A telescope mount bolts onto this part, the top of a tilting table. Datum: centre of its underside; mm.

- Mount: flat, on top. M6 bolts at y = ±82; M5 bolts at 84.5 ± 4 radius, 31° either side of the x axis.
- Supports: two bars, x = 42 to 55.5 on each side, with M6 threads at y = ±30 and 4 mm dowels at y = 0 standing 4.5 up, all at x = ±48.
- Lifting roller: 26 × 7, at y = −56.5, axis 1.5 below the underside, pushing up with 700 N. Its axle lies against the underside along y, held by M4 screws from below at y = −44 and −34.
- Two 9 mm springs at x = ±35.5, y = 17 push up with 71 N each; their ends reach 9 above the underside.
- Load: 25 kg, gusts of 20 N·m, dew.
- Within 220 diameter and 16 thick. 50 a year.

The mount needs a flat, stiff seat, so this is one aluminium disc milled from plate and anodised, 200 mm across.

The roller sets the thickness. Its crown stands 11.5 mm above the underside, so 13 mm keeps it 1.5 mm below the mount. It turns in a window of 30 × 10 mm. The window is short along the axle, so the plate supports the axle on both sides of the roller.

Four radial slots, 6 × 16 mm, take the M5 bolts at any allowed radius; two 6.6 mm holes take the M6 bolts. The screws into the bars are sunk 6.2 mm, so their heads stay under the mount.

The springs sit in blind holes 9 mm deep. A pocket of 58 × 89 mm, 7 deep, takes nearly 100 g out of the underside and stays clear of springs, bars and axle.

The model, in CadQuery:

```python
"""Top plate."""

import math
import cadquery as cq

PITCH = {3: 0.5, 4: 0.7, 5: 0.8, 6: 1, 8: 1.25, 12: 1.75}
TAP_DRILL = {3: 2.5, 4: 3.3, 5: 4.2, 6: 5, 8: 6.8, 12: 10.2}
CLEARANCE = {3: 3.4, 4: 4.5, 5: 5.5, 6: 6.6}
COUNTERBORE = {5: 10, 6: 11}
DRILL_POINT = 140
REAM_STOCK, REAM_RUN = 0.2, 1
LEAD_IN = 0.4
DOWEL_D = 4
DOWEL_DEPTH = 5.5
DISC_D, RIM_CHAMFER = 200, 0.6
TOP_T = 13
POCKET_R = 6
SCREW_Y = -56.5
CHEEK_X = 48  # the line of each bar's screws and dowel
TOP_SCREW_Y = 30
TOP_SINK = 6.2
SLOT_RADIUS, SLOT_ANGLE, SLOT_L, SLOT_W = 84.5, 31, 16, 6
TOP_HOLE_Y, TOP_HOLE_D = 82, 6.6
WINDOW_L, WINDOW_W, WINDOW_R = 30, 10, 3
TOP_POCKET_W, TOP_POCKET_Y, TOP_POCKET_DEPTH = 58, (-26, 63), 7
ROLLER_BEARING_W = 7
AXLE_HOLES = (9, 19)
AXLE_THREAD = 8
AXLE_Y = SCREW_Y + ROLLER_BEARING_W / 2
ROCKER_Y = -22
SPRING_ARM = 39
ROCKER_X = 35.5
SPRING_SEAT_D = 9.5
SPRING_SEAT = 9
SPRING_Y = ROCKER_Y + SPRING_ARM


def corners(length, width):
    return [(sx * length / 2, sy * width / 2) for sx in (-1, 1) for sy in (-1, 1)]


SPRING_POINTS = [(s * ROCKER_X, SPRING_Y) for s in (-1, 1)]
TOP_HOLES = corners(2 * CHEEK_X, 2 * TOP_SCREW_Y)
TOP_DOWELS = [(-CHEEK_X, 0), (CHEEK_X, 0)]
SLOT_ANGLES = (SLOT_ANGLE, 180 - SLOT_ANGLE, 180 + SLOT_ANGLE, -SLOT_ANGLE)


def turned(profile):
    """A solid of revolution about z through (diameter, z) points."""
    return cq.Workplane("XZ").polyline([(d / 2, z) for d, z in profile]).close().revolve(360, (0, 0), (0, 1))


def point(d):
    return d / 2 / math.tan(math.radians(DRILL_POINT / 2))


def tapped(size, depth):
    core, drilled = TAP_DRILL[size], depth + 2 * PITCH[size]
    return turned([(0, 0), (size, 0), (size, depth), (core, depth), (core, drilled), (0, drilled + point(core))])


def reamed(d, depth):
    core, drilled = round(d - REAM_STOCK, 1), depth + REAM_RUN
    return turned([(0, 0), (d, 0), (d, depth), (core, depth), (core, drilled), (0, drilled + point(core))])


def seat(d, depth):
    return turned([(0, 0), (d + 2 * LEAD_IN, 0), (d, LEAD_IN), (d, depth), (0, depth)])


def holes(form, places):
    """Copies of a hole's form, rising from the underside at each place."""
    return cq.Workplane().pushPoints(places).eachpoint(lambda loc: form.val().moved(loc))


part = cq.Workplane().circle(DISC_D / 2).extrude(TOP_T).edges("%CIRCLE").chamfer(RIM_CHAMFER)

for a in SLOT_ANGLES:
    slot = cq.Workplane().center(SLOT_RADIUS, 0).slot2D(SLOT_L, SLOT_W).extrude(TOP_T)
    part = part.cut(slot.rotate((0, 0, 0), (0, 0, 1), a))

window = (
    cq.Workplane()
    .center(0, SCREW_Y)
    .rect(WINDOW_L, WINDOW_W)
    .extrude(TOP_T)
    .edges("|Z")
    .fillet(WINDOW_R)
)
pocket = (
    cq.Workplane()
    .center(0, sum(TOP_POCKET_Y) / 2)
    .rect(TOP_POCKET_W, TOP_POCKET_Y[1] - TOP_POCKET_Y[0])
    .extrude(TOP_POCKET_DEPTH)
    .edges("|Z")
    .fillet(POCKET_R)
)
part = part.cut(window).cut(pocket)

part = (
    part.faces(">Z")
    .workplane(origin=(0, 0, TOP_T))
    .pushPoints([(0, s * TOP_HOLE_Y) for s in (-1, 1)])
    .hole(TOP_HOLE_D)
    .faces(">Z")
    .workplane(origin=(0, 0, TOP_T))
    .pushPoints(TOP_HOLES)
    .cboreHole(CLEARANCE[6], COUNTERBORE[6], TOP_SINK)
)

part = (
    part.cut(holes(reamed(DOWEL_D, DOWEL_DEPTH), TOP_DOWELS))
    .cut(holes(tapped(4, AXLE_THREAD), [(0, AXLE_Y + y) for y in AXLE_HOLES]))
    .cut(holes(seat(SPRING_SEAT_D, SPRING_SEAT), SPRING_POINTS))
)

result = part
```
